Four of these small joints go into each soldering robot, 1,200 a year, to let a wire needle be aimed by hand and then locked. Each joins a 4 mm round bar to the flat face of a link 4 mm thick and 8 mm wide, which has a 3.4 mm hole: the joint turns on the link about that hole's axis, and the bar slides and turns in the joint at right angles to it. One end of the link takes a rod, the other a needle's stem that reaches 12 mm past its shoulder, and both bars must lie at the same distance from the link. A knock of 10 N may act at the needle's tip, up to 47 mm from the joint at the link's far end, among flux smoke.

One shape can serve both ends of the link, which also keeps the two bars in one plane. It is a plain cylinder, 10 mm across and 12 mm long, turned from 303 bar that flux won't rust.

The bar's hole is 4.1 mm, crosswise, 8 mm from the face that meets the link. An M3 thread runs from that face into the hole. It offers 5.9 mm, so a screw 8 mm long, less the link's 4 mm, engages 4 mm and can't touch the bar. Tightened to about 1.6 kN, the joint holds roughly 0.15 × 1,600 × 3 = 720 N mm, against 10 × 47 = 470 N mm from the knock.

A second M3 thread enters from the side and locks the bar. The wall there is 2.95 mm, enough for a 3 mm set screw to end flush. The 12 mm stem passes right through the 10 mm body.

The part in CadQuery (millimetres):

```python
"""Swivel. Pivots on a screw in its face at z = 0; what it holds passes along X."""

import cadquery as cq

LEAD_IN = 0.5
ROD_HOLE = 4.1
SWIVEL_D = 10
SWIVEL_L = 12
SWIVEL_AXIS = 8

rod_hole = (
    cq.Workplane("YZ", origin=(0, 0, SWIVEL_AXIS))
    .circle(ROD_HOLE / 2)
    .extrude(SWIVEL_D / 2, both=True)
)
# M3 threads, open into the rod hole
pivot_thread = cq.Workplane("XY").circle(3 / 2).extrude(SWIVEL_AXIS)
clamp_thread = (
    cq.Workplane("XZ", origin=(0, SWIVEL_D / 2, SWIVEL_AXIS))
    .circle(3 / 2)
    .extrude(SWIVEL_D / 2)
)

result = (
    cq.Workplane("XY")
    .circle(SWIVEL_D / 2)
    .extrude(SWIVEL_L)
    .edges("%CIRCLE")
    .chamfer(LEAD_IN)
    .cut(rod_hole)
    .cut(pivot_thread)
    .cut(clamp_thread)
)
```
